Hold a small laser pointer on a cutting head, so that its cross marks the origin on stock up to 20 mm thick.

- Datum: the head plate's upright front face, on its centre line, at the height of the fixing holes.
- The plate is 10 mm thick, with 3.4 mm holes at x = ±6. Screw heads sink 4 mm into its rear.
- The pointer is a cylinder, 12 mm across and 41 long. Its axis is vertical, 16 mm in front of the plate, and its lower end is 20 mm below the datum.
- It must slide and turn for setting, then stay put.
- Tool slides come down on either side, to within 15.5 mm of the centre line.
- The head can brake at 68 m/s². The pointer weighs 15 g, so it pulls with about 1 N.
- Lint; no heat.
- 200 pieces a year.

With only 1 N to hold, squareness matters more than strength: a tilted beam would put the cross in one place on thin stock and in another on thick. A small milled block of 6061 gives a flat back and a bore parallel to it. That settles the tilt fore and aft only. Sideways, M3 screws 12 mm apart in 3.4 mm holes let the block turn by 0.4/12, or 1.9°, which would shift the cross by 0.7 mm over 20 mm of stock. So the block's side is set with a square from the plate's lower edge while the screws are tightened, on the bench.

The block is 22 wide, 27 deep and 14 high, which leaves 4.5 mm to the slides on each side. The bore is 12.1 mm, 16 mm from the back, which leaves about 5 mm of wall at the sides and front. The 0.1 mm of play lets the pointer slide and turn. One M3 set screw from the side then grips it at mid-height.

Two M3 threads in the back take screws through the plate. With M3 x 12 screws, 6 mm passes through the plate and 6 mm enters the block. The threads are 7 mm deep and their drilling 8.5, which still clears the bore.

The front corners are rounded to 3 mm. The block is milled in two clampings, its side holes are made in a jig, and it is anodised.

The part in OpenSCAD (millimetres):

```openscad
// Pointer clamp. z is up and the front faces -y; the brief's datum is at (0, -48, 62).

$fn = 96;

PITCH = 0.5;  // M3
LEAD_IN = 0.5;
PLATE_T = 10;
CARRIAGE_BACK = -28;
LIFT_BACK = CARRIAGE_BACK - PLATE_T;
LIFT_FACE = LIFT_BACK - PLATE_T;
POINTER_D = 12;
POINTER_Y = -64;
POINTER_Z = [55, 69];
POINTER_SCREWS = [for (x = [-6, 6]) [x, 62]];
eps = 0.01;

module outline(half_width, front, back, r) {
    hull() {
        for (x = [-1, 1] * (half_width - r))
            translate([x, front + r]) circle(r);
        translate([-half_width, front + r])
            square([2 * half_width, back - front - r]);
    }
}

// Fitting bore with a lead-in at its mouth, down from z = 0.
module seat(d, depth) {
    translate([0, 0, -depth - eps])
        cylinder(d = d, h = depth + 2 * eps);
    translate([0, 0, -LEAD_IN])
        cylinder(d1 = d, d2 = d + 2 * (LEAD_IN + eps), h = LEAD_IN + eps);
}

// Blind thread, drilled three pitches deeper, up from z = 0.
module tapped(m, depth) {
    translate([0, 0, -eps])
        cylinder(d = m, h = depth + eps);
    cylinder(d = m - PITCH, h = depth + 3 * PITCH);
}

difference() {
    translate([0, 0, POINTER_Z[0]])
        linear_extrude(POINTER_Z[1] - POINTER_Z[0])
            outline(11, POINTER_Y - 11, LIFT_FACE, 3);

    translate([0, POINTER_Y, POINTER_Z[1]])
        seat(POINTER_D + 0.1, POINTER_Z[1] - POINTER_Z[0]);

    for (p = POINTER_SCREWS)
        translate([p[0], LIFT_FACE, p[1]])
            rotate([90, 0, 0])
                tapped(3, 7);

    translate([0, POINTER_Y, (POINTER_Z[0] + POINTER_Z[1]) / 2])
        rotate([0, 90, 0])
            cylinder(d = 3, h = 11 + eps);
}
```
